One quarter of the cover on a robot's wheeled base. The origin is the floor under the column; x runs rearward, y to the right, z up. It meets its neighbours at x = -4 and y = 3; their roofs are at z = 138 ahead of x = -94 and 205 behind, their outer faces at x = -185 and the mirrored side at y = -259. The chassis top, z = 40, has 6.6 mm holes at (-172, -125), (-172, -25) and (-24, -246), and an M3 thread in its front edge, x = -181, at y = -2, z = 28. The left wheel, 114 mm across, turns at x = -142, z = 57, outward from y = -212; its drive, 96 mm across, lies between y = -202 and -165. A 100 mm column turns at the origin. The battery stands on the chassis from x = -160 to -66 and y = -142 to 26, up to z = 126. Its main plug is on its left end at x = -86, its charge plug on its right end at x = -80, and both need to be reached from above. It must come off with the arm standing. Sixty a year.

A closed ring round the column could only come off over the arm, so the joints run through the column's hole and each quarter comes away from the column's side. This one lifts 6 mm off its pegs, goes 15 mm forward to free the drum from the drive, rises another 104 mm to pass over the wheel, and then comes away forward. PA12 powder printing makes the stepped shell, wheel arch and fairing in one piece with 2 mm walls, and needs no mould for 60 a year.

Three pegs, 6 mm thick and 5 mm long, drop into the chassis's holes under broad lugs and place the quarter. Fully round, the two front lugs would touch the battery's case at x = -160, so each has a flat there, at x = -161, and stands 1 mm clear. One countersunk M3 screw in front holds it.

The wheel gets an arch of 126 mm, 6 mm clear all round and open below. The drive would poke through the front wall, so a tapered drum covers it, 1.5 mm clear. The drum's lower half hangs 6 mm lower, which gives the room to lift the cover off its pegs. Round the column 1.5 mm stay free. An opening of 38 × 127 mm in the low roof is meant for the battery's plugs, and a rib behind the arch stiffens the side wall. The main plug lies 12 mm behind the opening's rear edge, within a finger's reach, but the charge plug lies 86 mm past its right end, under the next quarter, and can't be reached. No opening in this quarter could lead to it there, so the battery's designer is asked to put both plugs on the left end, under this opening: between x = -136 and -98 and at z = 115, 10 mm above the top of the drive, which stands only 23 mm from that end. The charge lead then grows by at least the battery's length, 168 mm, and lies on top of it behind x = -94, where the roof is high.

The model, in CadQuery:

```python
"""Front left cover."""

import cadquery as cq

SEAM = 0.2
SUNK_HEAD = 2.24  # x d, ISO 10642
BASE_Y, BASE_W, BASE_FRONT, DECK_FRONT = -58, 402, -185, -94
FRONT_R, DECK_R = 100, 88
SKIRT_Z, LOW_DECK_Z, DECK_Z, BASE_WALL, BASE_EDGE = 15, 138, 205, 2, 2.5
SEAM_X = -4
SEAM_Y = 3
LID_X = -139
LID_Y = (-190, -57)
CHASSIS_Z, CHASSIS_T, CHASSIS_INSET = 15, 25, 4
CHASSIS_TOP = CHASSIS_Z + CHASSIS_T
COVER_LUGS = [(-172, -125), (-172, -25), (-24, -246)]
LUG, PEG, COVER_SCREW, COVER_SCREW_Z = (24, 4), (6, 5), 3, 28  # the quarters stand on pegs, and are screwed to the chassis's edge
COVER_SCREW_HOLE = 3.4
LUG_FLAT_X = -161  # the front lugs end in a flat, 1 mm ahead of the battery
WHEEL_X = -142
WHEEL_D = 114
WHEEL_FACE = 144
ARCH_D, FAIRING_DROP = 126, 6  # a fairing's lower half hangs by FAIRING_DROP, so that its quarter lifts off the pegs
FAIRING, FAIRING_BLEND = ((8, 103), (-31, 103), (-49, 80)), 20  # z and diameter, about a wheel's actuator, from the tyre to where it runs out in the front wall
COLUMN_D = 100

SIDE_Y = BASE_Y - BASE_W / 2
WHEEL_Y = BASE_Y - WHEEL_FACE
OVERRUN = 20  # the forms run past the seams to here, and are trimmed at the end


def block(x, y, z):
    """A box between two limits on each axis."""
    return cq.Workplane("XY", origin=(x[0], y[0], z[0])).box(
        x[1] - x[0], y[1] - y[0], z[1] - z[0], centered=False
    )


def step(front, radius, top, inset):
    """One step of the base, with its front corner rounded and its top edge chamfered."""
    return (
        block(
            (front + inset, OVERRUN - inset),
            (SIDE_Y + inset, OVERRUN - inset),
            (SKIRT_Z, top - inset),
        )
        .edges("|Z and <X and <Y")
        .fillet(radius - inset)
        .faces(">Z")
        .edges()
        .chamfer(BASE_EDGE - 0.586 * inset)
    )


def base_skin(inset=0.0):
    """The stepped outer form of the base, or the same form further in."""
    return step(DECK_FRONT, DECK_R, DECK_Z, inset).union(
        step(BASE_FRONT, FRONT_R, LOW_DECK_Z, inset)
    )


def fairing(inset=0.0):
    """A drum over a wheel's actuator, or the same form further in."""
    (z0, d0), (z1, d1), (z2, d2) = FAIRING
    return (
        cq.Workplane("XZ", origin=(WHEEL_X, WHEEL_Y - z0, WHEEL_D / 2 - FAIRING_DROP / 2))
        .slot2D(FAIRING_DROP + d0 - 2 * inset, d0 - 2 * inset, 90)
        .workplane(offset=z1 - z0)
        .slot2D(FAIRING_DROP + d1 - 2 * inset, d1 - 2 * inset, 90)
        .workplane(offset=z2 - z1)
        .slot2D(FAIRING_DROP + d2 - 2 * inset, d2 - 2 * inset, 90)
        .loft(ruled=True)
        .edges(">>Y[2]")
        .fillet(FAIRING_BLEND - inset)
    )


cover = (
    base_skin()
    .union(fairing())
    .cut(base_skin(BASE_WALL))
    .cut(fairing(BASE_WALL))
)

# lugs and their pegs
lugs = (
    cq.Workplane("XY", origin=(0, 0, CHASSIS_TOP))
    .pushPoints(COVER_LUGS)
    .circle(LUG[0] / 2)
    .extrude(LUG[1])
    .cut(block((LUG_FLAT_X, LUG_FLAT_X + 10), (-150, 0), (CHASSIS_TOP, CHASSIS_TOP + LUG[1])))  # the front lugs' flats
)
pegs = (
    cq.Workplane("XY", origin=(0, 0, CHASSIS_TOP))
    .pushPoints(COVER_LUGS)
    .circle(PEG[0] / 2)
    .extrude(-PEG[1])
    .faces("<Z")
    .edges()
    .chamfer(0.8)
)
cover = cover.union(lugs).union(pegs)

# countersunk screw through the front of the skirt
screw_y = SEAM_Y - 5
cover = cover.union(
    block(
        (BASE_FRONT + 1, BASE_FRONT + CHASSIS_INSET),
        (screw_y - 4.2, screw_y + 4.2),
        (COVER_SCREW_Z - 8, CHASSIS_TOP),
    )
)
screw_plane = cq.Plane((BASE_FRONT, screw_y, COVER_SCREW_Z), (0, 1, 0), (-1, 0, 0))
cover = (
    cover.copyWorkplane(cq.Workplane(screw_plane))
    .pushPoints([(0, 0)])
    .cskHole(COVER_SCREW_HOLE, SUNK_HEAD * COVER_SCREW, 90, CHASSIS_INSET + 1)
)

# a rib behind the wheel arch
cover = cover.union(block((-64, -58), (SIDE_Y + 1, SIDE_Y + 10), (SKIRT_Z, LOW_DECK_Z - BASE_WALL)))

# column
cover = cover.cut(
    cq.Workplane("XY", origin=(0, 0, DECK_Z - 5)).circle((COLUMN_D + 3) / 2).extrude(5)
)

# wheel arch, open downward
arch_r = ARCH_D / 2
cover = cover.cut(
    cq.Workplane("XZ", origin=(WHEEL_X, WHEEL_Y - FAIRING[0][0], WHEEL_D / 2))
    .moveTo(-arch_r, -arch_r)
    .lineTo(arch_r, -arch_r)
    .lineTo(arch_r, 0)
    .threePointArc((0, arch_r), (-arch_r, 0))
    .close()
    .extrude(80 - FAIRING[0][0])
)

# hatch
cover = cover.cut(
    block(
        (LID_X + 3, DECK_FRONT - 4),
        (LID_Y[0] + 3, LID_Y[1] - 3),
        (LOW_DECK_Z - BASE_WALL, LOW_DECK_Z),
    )
)

result = cover.intersect(
    block((-300, SEAM_X - SEAM), (-300, SEAM_Y - SEAM), (SKIRT_Z, 300))
)
```
